A robot cell's controls hang in a fan-cooled cabinet, and this part forms its back, its sides and the two upright lips of its front rim; 30 are made a year. From the middle of the back's outer face (x across, y up, z forward), it is screwed to two steel bars at x = ±185, y = ±120 with M6 screws that also hold a 430 × 257 × 6 mounting plate inside, while floor and roof sheets are welded on at y = ±148.5, each with a front lip 435 long and 20 high that closes the rim between this part's lips, and the hinges of the 481 × 306 door to the side at +x. The door's foam seal, 463 × 288 outside and 10 wide, lands at z = 218; each side takes an 80 mm fan (76 opening, screws at 71.5 pitch) at y = 80, z = 70, and the side at -x a 22 mm stop button at y = -50, z = 140.

One sheet bent four times gives back, two sides and two front lips without a seam in any corner. At 30 a year laser cutting and a press brake need no special tools, and DC01 bends and welds well.

The sheet is 1.5 thick. That is enough because the heavy units do not hang on it: the M6 screws clamp mounting plate, sheet and steel bars together, so weight goes straight through.

The shell is 475 wide, 218 deep and 297 high. The lips turn in by 20. The seal lies 6 to 16 from the outer edge, so it lands wholly on flat metal beyond the bend, which is 3.5 outside and 2 inside. The lips also stiffen the free front edges, and leave an opening 435 wide, enough for the 430 plate.

All holes are cut in the flat: four of 7 mm, the fans' openings and screw holes, and 22.4 for the button. The powder coat follows welding.

The part in FreeCAD (millimetres):

```python
"""Cabinet shell."""

import FreeCAD as App
import Part
from FreeCAD import Vector

HANGER_Z = 120
HANGER_SCREW_Y = 185
BOX_W = 475
BOX_H = 300
BOX_DEPTH = 218
SHEET_T = 1.5
BEND_R = 2
BOX_LIP = 20
HOOD_AT = (80, 70)
FAN_D = 76
FAN_HOLES = 71.5
STOP_AT = (-50, 140)
SIDES = (-1, 1)


def hole(place, d, depth, along=(0, 0, -1)):
    along = Vector(*along)
    return Part.makeCylinder(d / 2, depth + 0.4, Vector(*place) - along * 0.2, along)


def side_hole(s, y, z, d):
    return hole((s * BOX_W / 2, y, z), d, SHEET_T, along=(-s, 0, 0))


def rounded_box(width, length, height, radius, z):
    box = Part.makeBox(width, length, height, Vector(-width / 2, -length / 2, z))
    return box.makeFillet(radius, [e for e in box.Edges if e.BoundBox.YLength > length / 2])


SHELL_H = BOX_H - 2 * SHEET_T
HANGER_SCREWS = [(x * HANGER_SCREW_Y, y * HANGER_Z) for x in SIDES for y in SIDES]
FAN_SCREWS = [(s * FAN_HOLES / 2, s * FAN_HOLES / 2) for s in SIDES]
SHELL_HOLES = [
    *(hole((*p, SHEET_T), 7, SHEET_T) for p in HANGER_SCREWS),
    side_hole(-1, *STOP_AT, 22.4),
    *(side_hole(s, *HOOD_AT, FAN_D) for s in SIDES),
    *(side_hole(s, HOOD_AT[0] - s * y, HOOD_AT[1] + z, 4.5) for s in SIDES for z, y in FAN_SCREWS),
]

outer = rounded_box(BOX_W, SHELL_H, BOX_DEPTH, BEND_R + SHEET_T, 0)
inner = rounded_box(BOX_W - 2 * SHEET_T, SHELL_H + 2, BOX_DEPTH - 2 * SHEET_T, BEND_R, SHEET_T)
opening_w = BOX_W - 2 * BOX_LIP
opening = Part.makeBox(opening_w, SHELL_H + 2, 4 * SHEET_T,
                       Vector(-opening_w / 2, -SHELL_H / 2 - 1, BOX_DEPTH - 2 * SHEET_T))

part = outer.cut(inner).cut(opening)
part = part.cut(SHELL_HOLES)

result = part.removeSplitter()
Part.show(result)
```
